Between a camera head's turning hub and its fixed spindle, water must stay out and dry gas in. Design the carrier for the seals. Datum: the hub's rear end face.

1. Hub: a 47 mm bore, made 0.02 under size for pressing; its end face is 54 mm across. A bearing's rear face lies 6.7 mm inside.
2. Spindle: 34 mm, hardened and ground, from 5 mm inside to a fixed flange 1.8 mm behind the datum.
3. A fixed shroud of 59 mm bore surrounds the hub's end.
4. Motion: 5 turns a minute, either way, without limit.
5. Pressure: 1 bar of water from outside, 0.5 bar of gas from inside. Grit reaches the outer side.
6. It is fitted once the bearings are in, and its depth must set itself.
7. One per crawler, 300 a year.

There are only 6.7 mm inside the hub, so both running seals and the static one share a ring 7.2 mm long. It is turned from 6061-T6, grooved and parted off; the hard spindle takes the wear, not this part.

Two X-rings lie in grooves 1.55 mm deep from the spindle, which squeezes their 1.78 mm section by 13 percent. They seal both ways, and the space between them holds grease. Outside, a 1.5 mm O-ring in a 1.15 mm deep groove seals the bore. It sits toward the inner end, and at least 3.8 mm of metal separates it from the running grooves.

The body is 47.02 mm across, so it presses in with 0.04 mm. A 52 mm flange, 1 mm thick, stops it at depth: 0.5 mm short of the bearing, and with 0.8 mm left to the spindle's flange. Gas pushes it out with 0.05 MPa × 827 mm² = 41 N, which the press fit must hold.

CAD program (FreeCAD, mm):

```python
"""Pan gland. Its z runs backward along the spindle's axis; the hub's rear end face lies at z = 155.2."""

import FreeCAD as App
import Part
from FreeCAD import Vector
from math import hypot

GRIP = 0.02  # goes onto the gland's diameter; the hub's bore is as much under size
EDGE = 0.3
LEAD = 0.5
THIN_W = 2
THIN_DEEP = 1.15
X_W = 2
X_DEEP = 1.55
GLAND_CORD_AT, GLAND_SEALS, GLAND_FLANGE = 1.9, (-4, -1), 1  # from a gland's nose, and from its stop


def ring_groove(r, root, at, width):
    """The four corners of a groove in a section."""
    return [(r, at - width / 2), (root, at - width / 2), (root, at + width / 2), (r, at + width / 2)]


def gland_section(land, seat, nose, stop, flange_r):
    """Pressed into a bearing's seat up to its flange. It has an O-ring outside and two X-rings inside, with grease between them."""
    bore, r = land / 2 + 0.1, (seat + GRIP) / 2
    seals = [corner for at in GLAND_SEALS for corner in ring_groove(bore, land / 2 + X_DEEP, stop + at, X_W)]
    return [(bore, nose), (r, nose, LEAD), *ring_groove(r, seat / 2 - THIN_DEEP, nose + GLAND_CORD_AT, THIN_W), (r, stop), (flange_r, stop),
            (flange_r, stop + GLAND_FLANGE, EDGE), (bore, stop + GLAND_FLANGE), *seals[::-1]]


PAN_BEARING = (30, 47, 9)
PAN_LAND = 34
PAN_GLAND_U = 149
PAN_HUB_END = 155.2
PAN_GLAND = gland_section(PAN_LAND, PAN_BEARING[1], PAN_GLAND_U, PAN_HUB_END, 26)


def corners(section):
    """The section's points, with its chamfers worked out."""
    points = []
    for before, here, after in zip(section[-1:] + section, section, section[1:] + section[:1]):
        if len(here) == 2:
            points.append(here)
            continue
        for other in (before, after):
            step = here[2] / hypot(other[0] - here[0], other[1] - here[1])
            points.append((here[0] + (other[0] - here[0]) * step, here[1] + (other[1] - here[1]) * step))
    return points


def half(section):
    points = [Vector(r, 0, z) for r, z in corners(section)]
    return Part.Face(Part.makePolygon(points + points[:1]))


section = PAN_GLAND

result = half(section).revolve(Vector(0, 0, 0), Vector(0, 0, 1), 360)
Part.show(result)
```
